This cap closes the left end of a rodless air cylinder at 8.3 bar, 12.4 at proof. Take x outward from the barrel's end, and y, z from the centre of its 58 mm square section. The 40 mm bore lies at z 2.5. Four M6 screws on a 47 mm square have heads 10 mm wide and 17 long, which may not stand out.

At x 16 a 1/4-18 NPT port faces down, and a cushion needle enters from +y (M5 thread, 8 mm bore, 3.2 mm seat, M10 x 0.5 retaining ring). A cushion tube with a 34 mm flange, which lies on the cap's inner end, snaps into a 12.3 mm socket on the bore's axis; air trapped around it may leave only past the needle. Two 0.2 mm bands run out through the cap, undersides at z 20.84 (14 wide) and 28.8 (18 wide), under a 13.8 x 4 lock plate and a 19 x 3 clamp plate. Set screws in the lock plate press the inner band onto the cap, while a pin in the band's 2.5 mm hole at x 22.5 draws it taut. Room is 70 mm square and 30 long. We need 1,200 a year, plus as many mirror images.

Ribs, ducts and band slots in one pressure-tight piece, in two hands, point to die casting in A380. The casting has a needle boss on both sides, so one die serves both caps and machining decides the hand.

The cap is 64 mm square and 26 long. The screws seat 8.6 mm from the barrel, so their 17 mm heads end 0.4 below the outer face. That face is cored out between ribs, with 2 degrees of draft.

A 9 mm spigot enters the bore with 0.1 mm play all round and carries an O-ring groove. Its top is flattened level with the T-slot's floor, so the inner band meets no step. The T-slot is 14.3 wide and centres that band; its upper lips hold down the lock plate. The clamp's channel above is 19.4 wide.

Two notches in the spigot's rim and a 3.5 mm drilling take trapped air to the needle. Port, needle bore, spigot and barrel face are machined.

The model, in CadQuery:

```python
"""Left cap."""

import math
import cadquery as cq

BORE = 40
LEAD = 0.3
CAP, CAP_L, CAP_R, CAP_EDGE = 64, 26, 8, 0.6
CAP_DRAFT, CORE_DRAFT, CAP_STOCK = 1, 2, 0.5
CAP_WALL, CAP_FLOOR, POCKET_R, FLOOR_R = 3, 4.5, 1.6, 0.6  # the end face is cored out
CORNER_BOSS_D, CENTRE_BOSS_D, TOP_BLOCK = 16, 20, (21, 14.5)
PORT_RIB, NEEDLE_RIB, NEEDLE_BOSS, LOCK_RIB = 20, 7, (15, 15), 4
SPIGOT_L, SPIGOT_PLAY, SPIGOT_LEAD = 9, 0.1, 1
SPIGOT_NOTCH = (6, 1.2)  # one at each side lets the trapped air under the tube's flange to the bypass
SPIGOT_GROOVE_W = 3.3
SPIGOT_GROOVE_DEPTH = 2
SPIGOT_GROOVE_X = -4.6
MOAT_D, MOAT_FLOOR, DOME_D, DOME_TOP = 30.4, 7.5, 39, 10  # ring-shaped hollow in the spigot, and its back
RELIEFS, RELIEF_DEPTH = [((-25, 0), 5.5, 10), ((25, 0), 5.5, 10), ((0, -23.5), 13, 8)], 6.5  # cored under the ribs of needle and port
PORT_X, SPOT = 16, 31.4  # the port below and the needle in front lie in one plane; their spot faces
PORT_D, PORT_CORE, PORT_PITCH, PORT_TAPER, PORT_FLAT = 13.54, 11.44, 1.411, 1 / 16, 0.1  # 1/4-18 NPT to ASME B1.20.1: pitch diameter 12.49 at the face
PORT_TURNS, PORT_DRILL, PORT_MOUTH_D, PORT_LEAD = 9, 10.5, 15, (14, 1.3)  # a fitting is hand-tight 5.8 deep, and wrench-tight at 10
DUCT_D, DUCT_END = 8, 21  # from the port to the cushion tube
BYPASS_D, BYPASS_Y = 3.5, -12
BARREL = 58
TOP = BARREL / 2
BORE_Z = 2.5
SLOT = 7
SEAT_W = 15
SCREW_SQUARE = 47
SCREW_SEAT = 8.6
SCREW_HOLE = 6.6
SCREW_POCKET_D = 10.5
BAND_T = 0.2
DRAW_X = 22.5
INNER_W = 14
SEAT = math.sqrt((BORE / 2) ** 2 - (SEAT_W / 2) ** 2)  # over the bore's axis
UNDER = SEAT - BAND_T  # the inner band's underside
FLAT = BORE / 2 - SEAT  # what the seat takes off the round bore; the seals keep their full squeeze beside the band's edges
SPIGOT_FLAT = BORE / 2 - SPIGOT_PLAY - UNDER  # level with the T-slot's floor, so that the band's end meets no step
BED = TOP - BAND_T  # the outer band's underside
CLAMP_W = 19
CLAMP_PLAY = 0.4
TEE_W = INNER_W + 0.3
TEE_TOP = 26
TEE_LEAD = (1, 0.5)
DRAW_NOTCH = (6, 2)  # in the T-slot's floor, for the tip of the pin, which levers on the lock's end
TUBE_SEAT_D, TUBE_NECK_D, TUBE_PLAY, TUBE_LAND_L = 12.3, 11, 0.2, 3.5
BARB_Z = 11
CATCH_D = 12.2
CATCH_W = 3.5
TUBE_GLAND_D = 14.5
TUBE_GLAND_L = 2
RING_SPOT_D = 14
RING_M = 10
RING_PITCH = 0.5
RING_TAP_L, RING_SEAT_L = 4.8, 5.6
NEEDLE_BORE = 8
NEEDLE_BORE_L = 12.5
NEEDLE_M = 5
NEEDLE_CORE = 4.2
NEEDLE_TAP_L = 18.9
NEEDLE_SEAT_D = 3.2
NEEDLE_SEAT = 21.5
CORNERS = [(y * SCREW_SQUARE / 2, z * SCREW_SQUARE / 2) for y in (-1, 1) for z in (-1, 1)]


def tan(degrees):
    return math.tan(math.radians(degrees))


def turned(points, axis=(0, 1)):
    """A solid of revolution: points are (radius, z) about Z, or (x, radius) about X, whose axis is (1, 0)."""
    return cq.Workplane("XZ").polyline(points).close().revolve(360, (0, 0, 0), (*axis, 0))


def rounded(width, height, radius):
    return cq.Sketch().rect(width, height).vertices().fillet(radius)


def flattened(x, radius, flat=FLAT):
    """A circle that follows the bore and the inner band's seat at one distance."""
    top = radius - flat
    half = math.sqrt(radius**2 - top**2)
    return (
        cq.Workplane("YZ", origin=(x, 0, BORE_Z))
        .moveTo(-half, top)
        .threePointArc((0, -radius), (half, top))
        .close()
    )


def flattened_solid(rows, flat=FLAT):
    """Runs along X through flattened circles (x, radius)."""
    wires = [flattened(x, radius, flat).val() for x, radius in rows]
    return cq.Workplane(obj=cq.Solid.makeLoft(wires, True))


def tee_slot():
    """The way of both bands through a cap: the clamp's channel over the lock's T-slot."""
    clamp = (CLAMP_W + CLAMP_PLAY) / 2
    half = [(TEE_W / 2, BORE_Z + UNDER), (TEE_W / 2, TEE_TOP), (SLOT / 2, TEE_TOP), (SLOT / 2, BED), (clamp, BED), (clamp, CAP / 2 + 3)]
    return cq.Workplane("YZ").polyline(half + [(-y, z) for y, z in half[::-1]]).close().extrude(CAP_L)


def cap_pockets():
    """The pockets on one side of the cap."""
    inside = CAP - 2 * CAP_L * tan(CAP_DRAFT) - 2 * CAP_WALL
    outline = (
        cq.Sketch()
        .push([(inside / 4, 0)]).rect(inside / 2, inside)
        .push(CORNERS).circle(CORNER_BOSS_D / 2, mode="s")
        .push([(0, (CAP - TOP_BLOCK[1]) / 2)]).rect(*TOP_BLOCK, mode="s")
        .push([(0, CAP / 2)]).rect(LOCK_RIB, CAP, mode="s")  # props the floor under the set screws
        .push([(0, 0)]).rect(CAP, NEEDLE_RIB, mode="s")
        .push([(CAP / 2, 0)]).rect(2 * NEEDLE_BOSS[1], NEEDLE_BOSS[0], mode="s")
        .push([(0, BORE_Z - 1 - CAP / 2)]).rect(PORT_RIB, CAP, mode="s")
        .push([(0, BORE_Z - 1)]).circle(PORT_RIB / 2, mode="s")
        .reset().vertices().fillet(POCKET_R)
    )
    return (
        cq.Workplane("YZ", origin=(CAP_L, 0, 0))
        .placeSketch(outline)
        .extrude(CAP_FLOOR - CAP_L, taper=CORE_DRAFT)
        .faces("<X").edges().fillet(FLOOR_R)
    )


PORT_FACE = cq.Location(cq.Plane((PORT_X, 0, -SPOT), (1, 0, 0), (0, 0, -1)))
NEEDLE_FACE = cq.Location(cq.Plane((PORT_X, -SPOT, 0), (1, 0, 0), (0, -1, 0)))
FAR_FACE = cq.Location(cq.Plane((PORT_X, SPOT, 0), (1, 0, 0), (0, 1, 0)))


def far_needle_core():
    """The lead of a needle on the far side, which stays blind."""
    gland, pin = NEEDLE_BORE / 2 - 0.25, NEEDLE_CORE / 2 - 0.2
    step = NEEDLE_BORE_L - 0.5
    needle = turned([(0, 1), (gland, 1), (gland - 0.65, -step), (pin, -step), (pin - 0.45, 1 - NEEDLE_SEAT), (0, 1 - NEEDLE_SEAT)])
    return needle.val().moved(FAR_FACE)


def cap_casting():
    """One casting for both caps, with a needle's boss on each side and stock on the faces that are machined."""
    boss_face = -SPIGOT_L - CAP_STOCK
    cast = (
        cq.Workplane("YZ", origin=(-CAP_STOCK, 0, 0))
        .placeSketch(rounded(CAP, CAP, CAP_R))
        .extrude(CAP_L + CAP_STOCK, taper=CAP_DRAFT)
        .faces(">X").edges().fillet(0.8)
    )
    cast = cast.union(flattened_solid([(boss_face, BORE / 2 + 0.3), (-CAP_STOCK, BORE / 2 + 0.6)], SPIGOT_FLAT))
    pockets = cap_pockets()
    cast = cast.cut(pockets).cut(pockets.mirror("XZ"))
    cast = cast.union(flattened_solid([(CAP_FLOOR - 1, DOME_D / 2 + 0.4), (DOME_TOP, DOME_D / 2)]))
    for (y, z), width, height in RELIEFS:
        relief = (
            cq.Workplane("YZ", origin=(-CAP_STOCK, y, z))
            .placeSketch(rounded(width, height, POCKET_R))
            .extrude(RELIEF_DEPTH + CAP_STOCK, taper=CORE_DRAFT + 2)
            .faces(">X").edges().fillet(FLOOR_R)
        )
        cast = cast.cut(relief)
    pocket_l = CAP_L - SCREW_SEAT
    corner = turned([(SCREW_SEAT, 0), (SCREW_SEAT, SCREW_POCKET_D / 2),
                     (CAP_L, SCREW_POCKET_D / 2 + pocket_l * tan(CORE_DRAFT + 0.3)), (CAP_L, 0)], (1, 0))
    for y, z in CORNERS:
        cast = cast.cut(corner.translate((0, y, z)))
    lean = (MOAT_FLOOR - boss_face) * tan(CORE_DRAFT + 0.5)
    cast = cast.cut(flattened_solid([(boss_face, MOAT_D / 2), (MOAT_FLOOR, MOAT_D / 2 - lean)]))
    boss = turned([(boss_face, 0), (boss_face, CENTRE_BOSS_D / 2 - lean), (MOAT_FLOOR, CENTRE_BOSS_D / 2), (MOAT_FLOOR, 0)], (1, 0))
    cast = cast.union(boss.translate((0, 0, BORE_Z)))
    moat_floor = cq.selectors.BoxSelector((MOAT_FLOOR - 0.1, -CAP, -CAP), (MOAT_FLOOR + 0.1, CAP, CAP), boundingbox=True)
    cast = cast.edges(moat_floor).fillet(FLOOR_R)
    return cast.cut(far_needle_core())


def drill_point(diameter, angle=140):
    return diameter / 2 / tan(angle / 2)


def machined_cap():
    """The right cap, all but its port's thread."""
    spigot, boss_face = BORE / 2 - SPIGOT_PLAY, -SPIGOT_L
    cap = cap_casting()
    # Face on the barrel, spigot and its groove
    facing = cq.Workplane("XY").box(2 * SPIGOT_L, 2 * CAP, 2 * CAP).translate((-SPIGOT_L, 0, 0))
    cap = cap.cut(facing.cut(
        flattened_solid([(-SPIGOT_L, spigot - SPIGOT_LEAD), (-SPIGOT_L + SPIGOT_LEAD, spigot), (0, spigot)], SPIGOT_FLAT)))
    # the edge toward the barrel is broken
    inner = rounded(CAP - 2 * CAP_EDGE, CAP - 2 * CAP_EDGE, CAP_R - CAP_EDGE)
    outer = rounded(CAP, CAP, CAP_R).moved(cq.Location((0, 0, CAP_EDGE)))
    edge = cq.Workplane("YZ").rect(2 * CAP, 2 * CAP).extrude(CAP_EDGE)
    cap = cap.cut(edge.cut(cq.Workplane("YZ").placeSketch(inner, outer).loft()))
    groove = (
        cq.Workplane("YZ", origin=(SPIGOT_GROOVE_X, 0, BORE_Z))
        .circle(BORE / 2 + 1)
        .extrude(SPIGOT_GROOVE_W / 2, both=True)
        .cut(flattened(SPIGOT_GROOVE_X, BORE / 2 - SPIGOT_GROOVE_DEPTH).extrude(SPIGOT_GROOVE_W / 2, both=True))
    )
    cap = cap.cut(groove)
    # Seat of the cushion tube, and the duct behind it
    neck, catch = boss_face + TUBE_LAND_L + 0.5, boss_face + BARB_Z - TUBE_PLAY
    seat = turned([(boss_face, 0), (boss_face, TUBE_GLAND_D / 2 + LEAD), (boss_face + LEAD, TUBE_GLAND_D / 2),
                   (boss_face + TUBE_GLAND_L, TUBE_GLAND_D / 2), (boss_face + TUBE_GLAND_L, TUBE_SEAT_D / 2), (neck, TUBE_SEAT_D / 2),
                   (neck, TUBE_NECK_D / 2), (catch, TUBE_NECK_D / 2), (catch, CATCH_D / 2), (catch + CATCH_W, CATCH_D / 2),
                   (catch + CATCH_W, DUCT_D / 2), (DUCT_END, DUCT_D / 2), (DUCT_END, 0)], (1, 0))
    cap = cap.cut(seat.translate((0, 0, BORE_Z)))
    notch = cq.Workplane("XY").box(2 * SPIGOT_NOTCH[1], (BORE - MOAT_D) / 2 + 3, SPIGOT_NOTCH[0])
    for side in (-1, 1):
        cap = cap.cut(notch.translate((boss_face, side * (MOAT_D + BORE) / 4, BORE_Z)))
    cap = cap.cut(cq.Workplane("YZ").center(BYPASS_Y, 0).circle(BYPASS_D / 2).extrude(PORT_X))
    cap = cap.cut(cq.Workplane("YZ").pushPoints(CORNERS).circle(SCREW_HOLE / 2).extrude(SCREW_SEAT))
    # Way of the bands, its lead-in, and the notch under the draw hole
    cap = cap.cut(tee_slot())
    floor, flare = BORE_Z + UNDER, TEE_W / 2 + TEE_LEAD[1]
    lead_in = (
        cq.Workplane("XY", origin=(0, 0, floor))
        .polyline([(0, -flare), (TEE_LEAD[0], -TEE_W / 2), (TEE_LEAD[0], TEE_W / 2), (0, flare)])
        .close()
        .extrude(TEE_TOP - floor)
    )
    draw_notch = (
        cq.Workplane("XY", origin=(CAP_L, 0, floor))
        .slot2D(2 * (CAP_L - DRAW_X) + DRAW_NOTCH[0], DRAW_NOTCH[0])
        .extrude(-DRAW_NOTCH[1])
    )
    cap = cap.cut(lead_in).cut(draw_notch)
    # Port, bored to the taper of its thread's crests
    deep, (mouth, lead) = SPOT + BORE_Z, PORT_LEAD
    port = turned([(0, 1), (PORT_MOUTH_D / 2, 1), (PORT_MOUTH_D / 2, 0), (mouth / 2, 0), ((PORT_CORE - lead * PORT_TAPER) / 2, -lead),
                   (PORT_DRILL / 2, (PORT_DRILL - PORT_CORE) / PORT_TAPER), (PORT_DRILL / 2, -deep), (0, -deep - drill_point(PORT_DRILL))])
    cap = cap.cut(port.val().moved(PORT_FACE))
    # Needle's bore, thread and seat
    needle = turned([(0, 1), (RING_SPOT_D / 2, 1), (RING_SPOT_D / 2, 0), (RING_M / 2 + LEAD, 0), (RING_M / 2, -LEAD), (RING_M / 2, -RING_TAP_L),
                     ((RING_M - RING_PITCH) / 2, -RING_TAP_L), ((RING_M - RING_PITCH) / 2, -RING_SEAT_L), (NEEDLE_BORE / 2 + LEAD, -RING_SEAT_L),
                     (NEEDLE_BORE / 2, -RING_SEAT_L - LEAD), (NEEDLE_BORE / 2, -NEEDLE_BORE_L), (NEEDLE_M / 2, -NEEDLE_BORE_L), (NEEDLE_M / 2, -NEEDLE_TAP_L),
                     (NEEDLE_CORE / 2, -NEEDLE_TAP_L), (NEEDLE_CORE / 2, -NEEDLE_SEAT), (NEEDLE_SEAT_D / 2, -NEEDLE_SEAT), (NEEDLE_SEAT_D / 2, -SPOT), (0, -SPOT)])
    return cap.cut(needle.val().moved(NEEDLE_FACE))


def port_thread():
    """The right-hand groove of the taper thread, turn by turn from its inner end."""
    high, turns = (PORT_D - PORT_CORE) / 2 + 0.05, []
    slope = math.atan(PORT_TAPER / 2)
    for k in range(PORT_TURNS, 0, -1):
        z = -k * PORT_PITCH
        root, half = (PORT_D + z * PORT_TAPER) / 2, PORT_FLAT / 2 + high * tan(30)
        helix = cq.Wire.makeHelix(PORT_PITCH, PORT_PITCH / math.cos(slope), root, cq.Vector(0, 0, z), cq.Vector(0, 0, 1),
                                  angle=math.degrees(slope))
        turn = (
            cq.Workplane("XZ")
            .polyline([(root, z - PORT_FLAT / 2), (root, z + PORT_FLAT / 2), (root - high, z + half), (root - high, z - half)])
            .close()
            .sweep(cq.Workplane(obj=helix), isFrenet=True)
        )
        turns.append(turn.val().moved(PORT_FACE))
    return turns


cap = machined_cap().mirror("XZ")
for turn in port_thread():
    cap = cap.cut(turn)

result = cap
```
